One side of a robot's wrist turns ±135° on this hollow pivot, while a drive shaft spins inside it at about 5,000 rpm. Measured along the axis from the wrist centre, the wrist body has a Ø44 bore and a face at 30 mm with six M4 threads on Ø53, inside a Ø64 recess; the support bearing, 25 × 37 × 7, begins at 46, and the shaft's two 8 × 16 × 5 bearings begin at 23 and 65. A pulley with an Ø26 hollow reaches over the outer end from 67.5 to a floor at 73, the support bearing sees about 150 N and twice that in a hard stop, and 400 pivots are built a year.

Three bearings share one axis here, so all their seats belong to one turned piece. C45 steel takes a ground journal that keeps its size under a pressed bearing ring, with only 4.5 mm of wall between the Ø25 journal and the Ø16 bore.

An Ø44 spigot, 6 mm long, centres the pivot in the wrist body. A flange Ø62 × 5 takes the six M4 screws and fits the Ø64 recess. From there an Ø28 neck leads to the shoulder at 46 mm that locates the support bearing.

Beyond the journal the outside drops to Ø24, so the bearing slides on easily and the end runs inside the pulley's hollow with 1 mm all round. It stops at 72.5 mm, half a millimetre short of the hollow's floor. This puts the outer shaft bearing almost under the belt. Inside, one Ø16 bore holds both small bearings between a shoulder at 23 mm and a ring groove at 70.

The part in FreeCAD (millimetres):

```python
"""Trunnion."""

import math
import FreeCAD as App
import Part
from FreeCAD import Vector


def polar(r, angle, at=(0, 0)):
    return at[0] + r * math.cos(math.radians(angle)), at[1] + r * math.sin(math.radians(angle))


def ring(count, d, start=0.0, at=(0, 0)):
    return [polar(d / 2, start + 360 * k / count, at) for k in range(count)]


LEAD = 0.5
PLAY = 0.04
CLEAR = {3: 3.4, 4: 4.5, 5: 5.5, 6: 6.6, 8: 9, 10: 11, 12: 13.5, 14: 15.5}
WRIST_BORE = 44
TRUNNION_Y = 30
TRUNNION_SCREWS = ring(6, 53, 30)
SMALL_BEARING, CHEEK_BEARING, CHEEK_BEARING_Y = (8, 16, 5, 10.6), (25, 37, 7, 28.8), 46  # bore, outside, width, over the inner ring
CROSS_BEARINGS = (23, 65)
CLIP_GROOVE = (16.8, 1.1)
CLIP_RIM = 2.5


def turned(profile):
    """A closed profile of (diameter, level), revolved about the z axis."""
    corners = [Vector(d / 2, 0, level) for d, level in profile]
    face = Part.Face(Part.makePolygon(corners + corners[:1]))
    return face.revolve(Vector(0, 0, 0), Vector(0, 0, 1), 360)


def clearance(top, spots, screw, depth):
    return [Part.makeCylinder(CLEAR[screw] / 2, depth, Vector(x, y, top - depth)) for x, y in spots]


def mouth(bearings):
    return bearings[1] + SMALL_BEARING[2] + CLIP_RIM


def bearing_bore(bearings):
    """From the mouth inward: lead-in, groove to DIN 472 for the spiral ring, seat for two 688 bearings, shoulder."""
    d, clip, start, end = SMALL_BEARING[1], bearings[1] + SMALL_BEARING[2], bearings[0] - 2, mouth(bearings)
    return [(d + 1, end), (d, end - LEAD), (d, clip + CLIP_GROOVE[1]), (CLIP_GROOVE[0], clip + CLIP_GROOVE[1]), (CLIP_GROOVE[0], clip), (d, clip), (d, bearings[0]),
            (13, bearings[0]), (13, start)]


def pilot(d, start, end, play=PLAY):
    """A spigot with its lead-in at start."""
    return [(d - 1, start), (d - play, start + math.copysign(LEAD, end - start)), (d - play, end)]


CHEEK_JOURNAL = CHEEK_BEARING[0] + 0.01
TRUNNION = [(22, 21), (22, 24), *pilot(WRIST_BORE, 24, TRUNNION_Y), (62, TRUNNION_Y), (62, TRUNNION_Y + 5), (28, TRUNNION_Y + 5), (28, CHEEK_BEARING_Y),
            (CHEEK_JOURNAL, CHEEK_BEARING_Y), (CHEEK_JOURNAL, 53), (24, 54), (24, mouth(CROSS_BEARINGS)), *bearing_bore(CROSS_BEARINGS)]
TRUNNION_CUTS = clearance(TRUNNION_Y + 5, TRUNNION_SCREWS, 4, 5)

result = turned(TRUNNION).cut(TRUNNION_CUTS)
Part.show(result)
```
